Four of these a year set and hold the corners between a rover's deck and its inclined end plates. Datum is the corner where the two plates' inner faces meet, at 133°.

Both plates are 3.175 mm aluminium. Each has 6.85 mm square holes centred 17 and 59 mm from the corner, open to the outside for welding, and a countersunk 3.4 mm hole at 38 mm for a 4-40 x 12.7 screw. The screws must hold the corner while it is welded; with a gearbox in place, little room is left inside for a spanner.

A gearbox boss, 43 mm across, overlaps the part's plane. Its centre is 40.9 mm from the corner along the deck and 48.5 mm off it. Belt pull closes the corner with about 25 N m on each part at the peak.

The part must fix an angle, hold two screws and take a weld. A flat 6.35 mm profile in 6061-T6 does all three straight off the laser, and it stays bare for welding.

Two 6.35 mm tabs on each leg reach the plates' outer faces, where a plug weld joins them. A T-slot between the tabs holds a square 4-40 nut, which cannot turn, so the screw is driven from outside. The slot is 10.5 mm deep for a screw that enters 9.5 mm.

Each leg is 76 mm long. The inner edge is straight and passes 36 mm from the corner, which clears the gearbox boss by 3 mm.

The tabs, 42 mm apart, carry about 600 N each. The weakest section is the 11 mm left above the T-slot, at about 80 MPa. Weld-softened 6061 yields near 110.

The part in CadQuery (millimetres):

```python
"""Gusset. The corner is the origin, and +y halves its angle."""

import cadquery as cq

SMALL_CLEAR = 3.4
SQUARE_NUT, SQUARE_NUT_H = 6.35, 2.4
SHEET, PLATE = 3.175, 6.35
SLOPE = 47
GUSSET_LEG = 76
GUSSET_TIP = 6.5
TAB_AT, TAB_L, TAB_PLAY = (17, 59), 6.35, 0.5
GUSSET_SCREW_AT = 38
NUT_DEEP, T_SLOT_DEEP = 4.5, 10.5

lean = SLOPE / 2
leg = cq.Workplane("XY").transformed(rotate=(0, 0, lean))
tip = leg.plane.toWorldCoords((GUSSET_LEG, GUSSET_TIP))
heel = leg.plane.toWorldCoords((GUSSET_LEG, 0))

tabs = leg.pushPoints([(at, 0) for at in TAB_AT]).rect(TAB_L, 2 * SHEET).extrude(PLATE)

# T-slot for the screw and its square nut
screw_slot = leg.center(GUSSET_SCREW_AT, 0).rect(SMALL_CLEAR, 2 * T_SLOT_DEEP).extrude(PLATE)
nut_slot = (
    leg.center(GUSSET_SCREW_AT, NUT_DEEP + (SQUARE_NUT_H + TAB_PLAY) / 2)
    .rect(SQUARE_NUT + TAB_PLAY, SQUARE_NUT_H + TAB_PLAY)
    .extrude(PLATE)
)

gusset = (
    cq.Workplane("XY")
    .polyline([(0, 0), (heel.x, heel.y), (tip.x, tip.y), (0, tip.y)])
    .close()
    .extrude(PLATE)
    .union(tabs)
    .cut(screw_slot)
    .cut(nut_slot)
    .mirror("YZ", union=True)
    .clean()
)

result = gusset
```
